- In a robot joint's brake, a solenoid's push must hold down a sprung plate round the motor shaft.
- Datum: shaft axis x = y = 0; z = 0 at the hinge axle.
- Hinge: 3 mm axle along y at x = 42, through two fixed ears whose outer faces are at y = ±27.1.
- Plate: ring of 24.5 to 30.5 mm radius, top at z = −2.7 when held down. It rises 2.8 mm when released, and pushes with 5.1 N when up and 8.5 N when down.
- Plunger: at x = −31, tip at z = 5.5 when pressed; 5 mm stroke. It gives 5 N at the start, and holds with 20 N once pressed.
- Keep clear of a ratchet spinning at 25.4 mm radius, z = 1.8 to 3.8, and of pillars beyond y = ±30.8.
- Dry, inside a closed housing.
- 3,000 a year.

Plunger and hinge lie on opposite sides of the shaft, so the lever becomes a U that passes round the ratchet. The plunger then works at 73 mm and the plate at 42 mm: 5.1 N needs 2.9 N at the start, 8.5 N needs 4.9 N to hold, and 2.8 mm of lift takes 4.9 mm of the stroke.

It is laser cut from 1.5 mm stainless sheet, with both arms bent down from a 10 mm wide bridge under the plunger. The arms' inner faces are 55 mm apart, which leaves 2.1 mm to the ratchet and 0.4 mm to each ear.

A round nose of 2.7 mm radius on each arm presses on the plate over the shaft's centre line, so that the plate is not tilted. The arms are 3.2 mm high: 4.9 N × 31 mm, shared by two, gives about 30 MPa and 0.07 mm of bending at the plunger. The axle holes are drilled after bending, so they line up.

The part in build123d (millimetres):

```python
"""Brake lever. Here z = 0 lies 96 mm below the hinge axle; x and y are as in the brief."""

import math
from collections import namedtuple
from types import SimpleNamespace as Sizes
from build123d import *

SPACER_L = 3
DOWEL_FLOAT = 0.5  # how much longer than wide a dowel's slot is
LARGE = Sizes(
    name="Large", screw=4, r=59, belly_r=61.8, belly_z=86, mouth=17.5, cross=80, length=154,
    cut_z=116.3, cut_slant=23, band_z=125.5, band_slant=19.5, cap_edge=6, cap_screw_r=53, cap_screw_turn=0, cap_screw_length=20,
    ring_t=5.5, collar_r=57,
    land_r=57.5, ring_seal=110,  # seals
    flange_r=53.5, flange_top=17, rim_z=11.2, dowel=(4, 16), ring_bore_r=41.5, pilot_r=43.5, pilot_h=2.5, ring_screw_r=47.5,  # coupling
    ring_screw_length=12, rim_screw_length=10, output_screw_r=38.5, output_screw_length=12,  # its screws
    reducer_r=55, output_r=42.5, output_z=11.5, case_z=21.5, seat_z=52, case_screw_r=51, case_screw_length=40,  # reducer
    spline_r=31.7, hub_r=28, roller=6, rollers=36, input_r=17.5, input_bore_r=14.5, input_top=69, o_ring=58,  # its inside
    stator_r=42.5, stator_z=59, stack=13, winding=5.5, rim=2.2, gap_r=31.5, rotor_bore_r=25.5,  # motor
    shaft_r=15, shaft_bore_r=12.25, flats=28, groove_r=14.3, circlip_t=1.5, dog_screw_length=10,  # motor shaft
    ratchet_z=97.8, ratchet_root_r=19.5, ratchet_tip_r=25.4, tooth=(10, 3), tooth_fillet=1, ratchet_steel="steel C45",  # ratchet
    clutch="Large clutch", clutch_r=18, clutch_strip=0.6, clutch_waves=4,  # its clutch
    tube_r=11, tube_bore_r=8.5, journal_r=10, tube_bearing_r=13.5, tube_bearing_z=87,  # cable tube in a 6704 bearing
    room_r=57.5, deck=85, way_half=20, way_x=47, way_z=67, notch_x=36,  # housing's deck and cable way
    post_r=48, post_foot=5.5, lower_post=20, upper_post=10, pillar=50, board_r=53, board_flat=40, board_eye_r=13, board_slot=(-31, 24),  # boards
    motor_ring_r=21, output_ring_r=19, code_r=17.5, pole=1.5, reader="iC-MU150",  # encoders
    plugs=dict(tube=(7, 22, 0), tube_bus=(-5, 19, 0), branch=(21, 15, 0), branch_bus=(22, 25, 0), motor=(26, -18.5, 270), brake=(-33, -22, 0), video=(23, 38, 0)),  # x, y, turn on the drive board
    solenoid_x=-31, solenoid_r=11, solenoid_h=26, armature_r=5.5, rod_r=1.5, rod_tip=101.5, stroke=5, pull_in=5, holding=20,  # solenoid and its newtons
    bridge_t=2, nose_length=8, setting=3,  # its bridge, and its height over it
)
SMALL = Sizes(
    name="Small", screw=3, r=42, belly_r=45, belly_z=64, mouth=13.5, cross=57, length=120,
    cut_z=87, cut_slant=24, band_z=95.5, band_slant=19.5, cap_edge=5, cap_screw_r=37, cap_screw_turn=60, cap_screw_length=16,
    ring_t=4.5, collar_r=40.5,
    land_r=41, ring_seal=76,  # seals
    flange_r=37.5, flange_top=13, rim_z=8.8, dowel=(3, 12), ring_bore_r=26.5, pilot_r=28.5, pilot_h=2, ring_screw_r=32.5,  # coupling
    ring_screw_length=10, rim_screw_length=8, output_screw_r=27, output_screw_length=10,  # its screws
    reducer_r=40, output_r=30, output_z=10.5, case_z=17, seat_z=41, case_screw_r=37, case_screw_length=30,  # reducer
    spline_r=21.7, hub_r=20.5, roller=4, rollers=36, input_r=12.5, input_bore_r=9.5, input_top=55, o_ring=38,  # its inside
    stator_r=30, stator_z=48, stack=10, winding=4.5, rim=1.8, gap_r=21.5, rotor_bore_r=16.5,  # motor
    shaft_r=11, shaft_bore_r=8.75, flats=20, groove_r=10.5, circlip_t=1.2, dog_screw_length=6,  # motor shaft
    ratchet_z=64, ratchet_root_r=14, ratchet_tip_r=25, tooth=(5, 1.5), tooth_fillet=3, ratchet_steel="spring steel",  # ratchet
    clutch="Clutch", clutch_r=14, clutch_strip=0.35, clutch_waves=3,  # its clutch
    tube_r=8.5, tube_bore_r=6, journal_r=7.5, tube_bearing_r=10.5, tube_bearing_z=55.1,  # cable tube in a 6702 bearing
    room_r=41.2, deck=65, way_half=15, way_x=33.5, way_z=52, notch_x=20,  # housing's deck and cable way
    post_r=36.5, post_foot=0, lower_post=12, upper_post=8, pillar=40, board_r=40.4, board_flat=30, board_eye_r=7.5, board_slot=(-20.5, 13),  # boards
    motor_ring_r=15, output_ring_r=14, code_r=14.5, pole=1.28, reader="iC-MU",  # encoders
    plugs=dict(tube=(3, 21, 0), tube_bus=(3, 12, 0), branch=(16, 13.5, 0), branch_bus=(14.5, 22.5, 0), motor=(19, -8, 90), brake=(-28, -16, 0), video=(22.5, -18.5, 0)),  # x, y, turn on the drive board
    solenoid_x=-24, solenoid_r=6, solenoid_h=26, armature_r=3, rod_r=2, rod_tip=67, stroke=3, pull_in=1.8, holding=3,  # solenoid and its newtons
    bridge_t=3, nose_length=4, setting=0, bridge_post=16,  # its bridge, and its height over it
)
RATCHET_T = 2
SHIM_T, CLUTCH_GAP, THRUST_T, LINING_T = 0.5, 1.2, 1, 0.8  # slip clutches
ENCODER_BOARD_T = 2
CODE = Sizes(t=1.2, pairs=32, tracks=3.6, play=0.5)  # an encoder ring's magnet: a master track, and inside it a nonius track of one pole pair less
READER_H, READER_GAP = 0.9, 0.4  # the chip that reads both tracks, and its air gap
HUB_T, HUB_SETTING = 3.5, 0.5  # an encoder ring's hub stands off its shoulder, so that a feeler gauge can set the air gap
BRAKE_T, DISC_T = 1.5, 2.5  # sheet of ring and lever; of disc and sliding plate
BRAKE_SPACER_L = 4
PLATE_FLOAT = 0.3
AXLE_X, AXLE_Z, AXLE_D, EYE_R = 42, 96, 3, 3.2
LEVER_HALF = 27.5
LEVER_BRIDGE = (-37, -27)
LEVER_ARM = (-1.2, 2)


def tan(degrees):
    return math.tan(math.radians(degrees))


X = Vector(1, 0, 0)
Y = Vector(0, 1, 0)
for size in (LARGE, SMALL):  # levels that follow from the stack of parts
    size.stack_top = size.stator_z + size.stack
    size.encoder_z = size.deck + size.post_foot + size.lower_post
    size.board_z = size.encoder_z + ENCODER_BOARD_T + size.upper_post
    size.bridge_z = size.encoder_z if size is LARGE else size.deck + SPACER_L
    size.solenoid_z = size.bridge_z + size.bridge_t + size.setting
    size.ratchet_seat = size.ratchet_z - LINING_T - THRUST_T - CLUTCH_GAP - SHIM_T
    size.circlip_z = size.ratchet_z + RATCHET_T + LINING_T + THRUST_T
    size.groove_z = size.circlip_z - 0.1  # the spring holds the circlip against the groove's far flank
    size.motor_hub_z = size.encoder_z - READER_H - READER_GAP - CODE.t - HUB_T
    size.output_hub_z = size.encoder_z + ENCODER_BOARD_T + READER_H + READER_GAP + CODE.t
    size.shaft_top = size.motor_hub_z + HUB_T - HUB_SETTING
    size.tube_top = size.output_hub_z + HUB_T + HUB_SETTING
    size.master_r = CODE.pairs * size.pole / math.pi
    size.header = (4, size.board_r - 12)  # where the two boards plug together
PRELOAD_Z = LARGE.deck + BRAKE_SPACER_L
PLATE_Z = PRELOAD_Z + BRAKE_T + PLATE_FLOAT


def frame(origin, z_dir, x_dir=None):
    return Location(Plane(origin=origin, x_dir=x_dir, z_dir=z_dir))


def half_section(*points):
    """The sketch of a round piece, from its (radius, z) corners."""
    with BuildSketch(Plane.XZ) as sketch:
        Polygon(*points, align=None)
    return sketch.sketch


Holes = namedtuple("Holes", "name places d depth thread pitch sink reamed slots_to", defaults=(0, 0, 0, False, None))


def slotted(holes):
    with BuildPart() as slots:
        for at, into in holes.places:
            with BuildSketch(Plane(origin=at, x_dir=at - holes.slots_to, z_dir=into)):
                SlotCenterToCenter(DOWEL_FLOAT, holes.d)
            extrude(amount=holes.depth)
    return slots.solids()


def drilled(*patterns, above=0):
    """What the drills, taps, countersinks and slot mills of these patterns take away."""
    cuts = []
    for holes in patterns:
        if holes.slots_to is not None:
            cuts += slotted(holes)
            continue
        r, core = holes.d / 2, (holes.d - holes.pitch) / 2
        wall = [(holes.sink / 2 + above, -above), (r, holes.sink / 2 - r)] if holes.sink else [(r, -above)]
        if holes.thread:
            wall += [(r, holes.thread), (core, holes.thread)]
        with BuildPart() as tool:
            revolve(half_section((0, -above), *wall, (core, holes.depth), (0, holes.depth + core * tan(31))), Axis.Z)
        cuts += [frame(at, way) * tool.part for at, way in holes.places]
    return cuts


def channel_section(x, half, floor, way):
    """A floor of brake sheet with both edges bent up (way 1) or down (way -1); half: to the flanges' outer faces."""
    with BuildSketch(Plane.YZ.offset(x)) as sketch:
        with Locations((0, floor + way * 10)):
            RectangleRounded(2 * half, 20, 2 * BRAKE_T)
            RectangleRounded(2 * (half - BRAKE_T), 20 - 2 * BRAKE_T, BRAKE_T, mode=Mode.SUBTRACT)
        with Locations((0, floor)):
            Rectangle(3 * half, 4 * BRAKE_T, mode=Mode.INTERSECT)
    return sketch.sketch


def axle_holes(half, z):
    return Holes("AXLE", [(Vector(AXLE_X, side * half, z), Y * -side) for side in (1, -1)], AXLE_D + 0.2, BRAKE_T + 0.5)


LEVER_HOLES = axle_holes(LEVER_HALF + BRAKE_T, AXLE_Z)


def lever_arm_outline():
    """An arm of the lever below its bend, in x and z."""
    nose = AXLE_Z - PLATE_Z - DISC_T
    bend, (back, front), (low, high) = LARGE.rod_tip - 2 * BRAKE_T, LEVER_BRIDGE, [AXLE_Z + z for z in LEVER_ARM]
    with BuildSketch() as outline:
        Polygon((back, low), (AXLE_X, low), (AXLE_X, high), (front, high), (front, bend), (back, bend), align=None)
        with Locations((0, AXLE_Z)):
            Circle(nose)
        with Locations((AXLE_X, AXLE_Z)):
            Circle(EYE_R)
    return outline.sketch


back, front = LEVER_BRIDGE
with BuildPart() as lever:
    extrude(channel_section(back, LEVER_HALF + BRAKE_T, LARGE.rod_tip, -1), front - back, dir=X)
    for y in (-LEVER_HALF - BRAKE_T, LEVER_HALF):
        extrude(Plane.XZ.offset(-y) * lever_arm_outline(), BRAKE_T, dir=Y)
    add(drilled(LEVER_HOLES), mode=Mode.SUBTRACT)

result = lever.part
```
